Beginners fly this toy quadcopter into walls, and each of its four arms needs a guard that keeps them off the propeller and springs back from 8 N pushed inward. From the propeller's axis and the floor, the blades reach 46.8 mm out with their tips near 37 mm up, and the next arms stand at 90° to either side; the arm's end is open from 5.8 mm outward, with a slot from 17.6 to 20.2 mm high and 10.6 mm wide that runs in past a 6.4 mm tube on the axis, holes for a 1.4 mm screw 8.5 mm out, and the body's upper half at 22 mm. Between the slot and that half, an ear of the motor carrier and the screw's boss on top of it stand in the opening, 3.4 mm wide and out to 10.2 mm. Parents change it with a small screwdriver, and 1,200,000 a year are needed.

The guard is a spare that must bend before it breaks, so it is moulded in nylon, PA6.

Its arc has an inner radius of 55.6 mm, 8.8 mm outside the blades, and spans 104°. That is more than the quarter each arm faces, so a wall meets a guard from any side. Three spokes run out low under the blades, kink at 51 mm and climb to the arc.

The push acts about 10 mm above the kink, so 8 N bends it with 79 N·mm. If the middle spoke took all of that, its section of about 2.1 x 2.1 mm would see over 50 MPa. The design counts on the arc to share the load with the outer spokes, which a test must confirm.

The foot is a fork 10.4 mm wide that slides in round the tube, with 0.1 mm to the slot at each side, and one screw holds it. A 1 mm rim closes the arm's open end.

The model, in CadQuery:

```python
"""Guard."""

from math import cos, radians, sin

import cadquery as cq

SEAM, DRAFT = 22, 1.5
MOUTH_X, MOUTH_FLOOR = 5.8, 17.6  # each arm is open at its end for the guard's foot
CLEAR_D = 1.6
GUARD_SCREW_X = 8.5
PAD_TOP = 20.2
TUBE_D = 6.4
GUARD_R, GUARD_Z, GUARD_SPAN, GUARD_W, GUARD_H = 57, 39.5, 104, 2.8, 2.2
SPOKE_ANGLES = (-39, 0, 39)
SPOKE = [(9, 19.6, 2.8, 3.6, 0), (51, 29.6, 2.1, 2.3, 37), (GUARD_R - 0.1, GUARD_Z - 0.1, 2, 2, 60)]  # radius, height, section, tilt
FOOT_X, FOOT_R, FOOT_RIM = 3.3, 8, 1  # the foot's rim closes the arm's end
FORK_X, FORK_W, FOOT_PLAY = -1, 10.4, 0.1  # its fork slides in between frame and carrier
TAB_BASE, TAB_TOP, TAB_H, TAB_T, PIP_D = 14, 10, 4.2, 1.2, 1.8


def post(x, y, z0, z1, d):
    """A round post or hole, d across, from z0 up to z1."""
    return cq.Workplane("XY", origin=(x, y, z0)).circle(d / 2).extrude(z1 - z0)


sections = []
for r, z, wide, high, tilt in SPOKE:
    plane = cq.Plane(origin=(r, 0, z), xDir=(0, 1, 0), normal=(cos(radians(tilt)), 0, sin(radians(tilt))))
    sections.append(cq.Sketch().rect(wide, high).vertices().fillet(0.5).moved(cq.Location(plane)))
spoke = cq.Workplane("XY").placeSketch(*sections).loft(ruled=True)

# fork, with a lead-in
fork = (
    cq.Workplane("XZ")
    .polyline([(FORK_X, MOUTH_FLOOR + 0.5), (FORK_X + 1.5, MOUTH_FLOOR), (GUARD_SCREW_X, MOUTH_FLOOR), (GUARD_SCREW_X, PAD_TOP),
               (FORK_X + 1.5, PAD_TOP), (FORK_X, PAD_TOP - 0.5)])
    .close()
    .extrude(FORK_W / 2, both=True)
)
tube_slot = (
    cq.Workplane("XY", origin=(FORK_X, 0, MOUTH_FLOOR))
    .slot2D(-2 * FORK_X + TUBE_D + 0.4, TUBE_D + 0.4)
    .extrude(PAD_TOP - MOUTH_FLOOR)
)
foot = (
    post(FOOT_X, 0, MOUTH_FLOOR, SEAM - FOOT_PLAY, 2 * FOOT_R)
    .faces("<Z")
    .edges()
    .chamfer(0.6)
    .cut(cq.Workplane("YZ", origin=(MOUTH_X + FOOT_PLAY, 0, MOUTH_FLOOR)).rect(40, 40).extrude(-20))
    .union(fork)
    .cut(tube_slot)
)

x, z = GUARD_W / 2, GUARD_H / 2
arc = (
    cq.Sketch()
    .polygon([(-x, -z), (x, -z), (x, 0), (0.1, z), (-x, z), (-x, -z)])
    .vertices()
    .fillet(0.5)
    .moved(cq.Location((GUARD_R, GUARD_Z, 0)))
)
guard = (
    cq.Workplane("XZ")
    .placeSketch(arc)
    .revolve(GUARD_SPAN, (0, 0, 0), (0, 1, 0))
    .faces("#Z")
    .edges()
    .fillet(0.45)
    .rotate((0, 0, 0), (0, 0, 1), -GUARD_SPAN / 2)
    .union(foot)
)
for a in SPOKE_ANGLES:
    guard = guard.union(spoke.rotate((0, 0, 0), (0, 0, 1), a))

tab_x = GUARD_R - 0.8
tab = (
    cq.Workplane("XY", origin=(tab_x, 0, GUARD_Z + 0.5))
    .rect(TAB_T, TAB_BASE)
    .workplane(offset=TAB_H - 0.5)
    .rect(TAB_T - 0.2, TAB_TOP)
    .loft()
)
pips = (
    cq.Workplane("XY", origin=(tab_x, 0, GUARD_Z))
    .pushPoints([(0, side * (TAB_TOP - 1) / 2) for side in (-1, 1)])
    .circle(PIP_D / 2)
    .extrude(TAB_H + 0.4, taper=DRAFT)
)
guard = (
    guard.union(tab)
    .union(pips)
    .cut(post(GUARD_SCREW_X, 0, MOUTH_FLOOR, PAD_TOP, CLEAR_D))
    .cut(post(FOOT_X, 0, PAD_TOP, SEAM, 2 * (FOOT_R - FOOT_RIM)))
)

result = guard
```
